A camera drone's flight controller needs a level place above the hub, clear of the power wiring.

- Datum: centre of the hub, seen from above.
- The deck rests on four posts, 5 mm in diameter with M2.5 threads, at (±28, ±28) mm. Their button heads are 4.7 mm across.
- The controller is up to 45 mm square and stands on low feet between those heads.
- Other M2.5 fittings may be screwed on at (±22, 0) and (0, ±22) mm.
- Leads come up from the hub, as one bundle of up to 18 mm in the middle and as single leads of up to 6 mm near the controller's corners.
- No thrust or landing load passes through it.
- Outdoor use with rotor vibration; 300 a year.

With only a controller to carry, 2 mm phenolic laminate is enough. It is light, and it insulates the electronics that lie on it. A router cuts the outline and all holes from flat sheet.

The plate is 76 mm square, which leaves 10 mm from each post's axis to the edge. The corners are rounded to 9 mm. Between the screw heads there are 56 − 4.7 = 51 mm for the 45 mm controller.

A 22 mm hole in the middle passes the lead bundle. Four 8 mm holes at (±18, ±18) mm let single leads up under the controller's corners. All screw holes are 2.7 mm, clear for M2.5.

The part in build123d (millimetres):

```python
"""Deck."""

from build123d import *

PLATE_T = 2
CLEAR = 2.7
DECK_W = 76
DECK_CORNER = 9
DECK_POST_AT = 28
DECK_HOLE, DECK_PORT_AT, DECK_PORT_D, DECK_SCREW_AT = 22, 18, 8, 22


def quartered(*points):
    """The points with their mirror images in both axes."""
    return sorted({(i * x + 0.0, j * y + 0.0) for x, y in points for i in (1, -1) for j in (1, -1)})


with BuildPart() as deck:
    with BuildSketch():
        RectangleRounded(DECK_W, DECK_W, DECK_CORNER)
        Circle(DECK_HOLE / 2, mode=Mode.SUBTRACT)
        with Locations(*quartered((DECK_PORT_AT, DECK_PORT_AT))):
            Circle(DECK_PORT_D / 2, mode=Mode.SUBTRACT)
        with Locations(*quartered((DECK_POST_AT, DECK_POST_AT), (DECK_SCREW_AT, 0), (0, DECK_SCREW_AT))):
            Circle(CLEAR / 2, mode=Mode.SUBTRACT)
    extrude(amount=PLATE_T)

result = deck.part
```
